- Marks the oil level in an upright gauge glass, read from the yard against a white screen.
- Glass: 40 mm bore, 432 mm long. Its lower end stands on a flat seat with a 16 mm oil hole in the middle. A plug reaches 10 mm into its upper end. These two are the end stops.
- It must follow the oil up and down without jamming or turning over, and let oil and air pass.
- It lies in transformer oil for years, outdoors at -20 to +40 °C, and must not soak it up.
- The only forces are its weight and buoyancy.
- Volume: 200 a year, one in each transformer.

A solid piece of closed-cell foam floats without any shell or seam that could leak. I choose rigid nitrile foam because it resists oil, in red so that it shows against the white screen. At 200 a year it is turned from rod and needs no mould.

The diameter is 39 mm, which leaves 0.5 mm all round in the glass. That ring is about 62 mm² in area, enough for oil that moves over hours.

The height is 26 mm. Measured across its rounded corners, the float is then 42.4 mm at its widest, more than the 40 mm bore, so it cannot roll over. It keeps 396 mm of travel between seat and plug.

Both rims are rounded to 6 mm, so that no sharp edge catches on the glass when the float tilts. It is far wider than the 16 mm oil hole and comes to rest on the seat.

A groove 4 mm wide and 3 mm deep runs right across each end, so that oil passes whichever end is down. Without it, the flat end, 27 mm across, covers the whole oil hole. Rising oil must then push the float off like a valve before it floats, and until then the mark reads too low. The grooves are milled after turning. They are shallower than the 6 mm rounding, so their edges stay clear of the glass.

The model, in CadQuery:

```python
"""Float."""

import cadquery as cq

GLASS_BORE = 40
FLOAT_H = 26
GROOVE_W, GROOVE_DEPTH = 4, 3  # across each end, so that the float never shuts the oil hole

result = (
    cq.Workplane("XY")
    .circle((GLASS_BORE - 1) / 2)
    .extrude(FLOAT_H)
    .edges("%CIRCLE")
    .fillet(6)
    .cut(cq.Workplane("XY").box(GLASS_BORE, GROOVE_W, 2 * GROOVE_DEPTH))
    .cut(cq.Workplane("XY", origin=(0, 0, FLOAT_H)).box(GLASS_BORE, GROOVE_W, 2 * GROOVE_DEPTH))
)
```
